A small sprung piston makes up for the oil's change of volume in an ankle damper. This cap closes the dry end of its bore. Heights are in mm up from the level front part of the bore's mouth, which faces the ground. From 1.5 ahead of the bore's axis the mouth is bevelled: it rises 1 in 4 toward the heel, to height 1.5 at its rear edge.
- Bore: M9 × 0.5 thread to 4.8, then an 8.5 core that narrows through a cone, 30° off the axis, to 8.0 at height 6.
- The piston's skirt, 7.95 outside and 6.7 inside, must stop at height 6.
- Spring: 6.4 outside diameter, seated at height 4.5, up to 26 N.
- Air must pass in and out, but no water: a stick-on vent disc, 4.5 × 0.3, is available.
- Nothing may stand out of the mouth. Fitted with a 3 mm hexagon key.
- Immersion to 1 m, road dirt, −15 to 50 °C.
- One per ankle, 1,500 a year.

The load is only 26 N, so corrosion and machining decide the material: stainless 303, with cup, seat and thread turned in one chucking, so they run true to each other.

The cap is 5 mm long and sits with its underside at height 1. Its top edge is a small cone that seats on the bore's own lead-in. This fixes its height without a flange, and thread lock seals the thread.

With a flat underside and a 0.3 mm chamfer, the cap's lower edge would stand 0.4 mm out of the mouth at the rear, where the mouth is bevelled. So the underside is turned to a cone outside a 4.4 mm circle, rising 0.6 mm to the 9 mm thread. It stays at least 0.07 mm inside the mouth, as the seat's diameters can shift the cap's height by a few hundredths; that leaves four turns of thread.

A 6.7 mm cup, 1.5 mm deep, centres the spring. The 0.65 mm rim around it meets the piston's skirt and ends the stroke. The vent disc is stuck to the cup's floor, inside the spring, over a 1.5 mm breather that opens downward through the key socket. The socket is 2 mm deep and its pilot hole 2.5 mm, which leaves 1 mm of floor under the vent.

The part in CadQuery (millimetres):

```python
"""Compensator cap. It seats on the bore's lead-in, sealed by its thread lock. Its cup takes the spring and the vent, and its rim ends the stroke.
z = 0 is its underside, which lies at height 1 in the bore."""

import math
import cadquery as cq

SEAL_LEAD = 30  # degrees off the axis: the cones that lead a ring into its bore
BORE_PLUG_KEY_AF = 3.05
BORE_PLUG_PILOT = (3.1, 3.5)
COMP_D = 8
COMP_CUP_D = 6.7
COMP_CAP_M = 9
COMP_CAP_L = 5
COMP_CAP_THREAD_L = 3
COMP_NECK_D = 8.3
COMP_CAP_FLOOR = 3.5
COMP_CAP_FLAT_D = 4.4  # the underside is flat inside this circle
COMP_CAP_RISE = 0.6  # from there it rises to the thread, to stay inside the bevelled mouth
COMP_KEY_DEPTH = 2
COMP_PILOT_DEPTH = 2.5
BREATHER_D = 1.5


def cos(degrees):
    return math.cos(math.radians(degrees))


def tan(degrees):
    return math.tan(math.radians(degrees))


def cone_l(wide, narrow):
    """The length of a seal's lead-in between two diameters."""
    return (wide - narrow) / 2 / tan(SEAL_LEAD)


def key_socket(depth, pilot_depth):
    """The broached hexagon in the underside of a plug, and its pilot."""
    pilot = cq.Workplane("XY").circle(BORE_PLUG_PILOT[0] / 2).extrude(pilot_depth)
    key = cq.Workplane("XY").polygon(6, BORE_PLUG_KEY_AF / cos(30)).extrude(depth)
    return pilot.union(key)


COMP_CAP_OUTSIDE = [(COMP_D / 2, COMP_CAP_L), (COMP_NECK_D / 2, COMP_CAP_L - cone_l(COMP_NECK_D, COMP_D)),
                    (COMP_NECK_D / 2, COMP_CAP_THREAD_L), (COMP_CAP_M / 2, COMP_CAP_THREAD_L - (COMP_CAP_M - COMP_NECK_D) / 2), (COMP_CAP_M / 2, COMP_CAP_RISE), (COMP_CAP_FLAT_D / 2, 0)]

cap = (
    cq.Workplane("XZ")
    .polyline([(0, COMP_CAP_FLOOR), (COMP_CUP_D / 2, COMP_CAP_FLOOR), (COMP_CUP_D / 2, COMP_CAP_L), *COMP_CAP_OUTSIDE, (0, 0)])
    .close()
    .revolve(360, (0, 0, 0), (0, 1, 0))
    .cut(key_socket(COMP_KEY_DEPTH, COMP_PILOT_DEPTH))
    .cut(cq.Workplane("XY").circle(BREATHER_D / 2).extrude(COMP_CAP_L))
)

result = cap
```
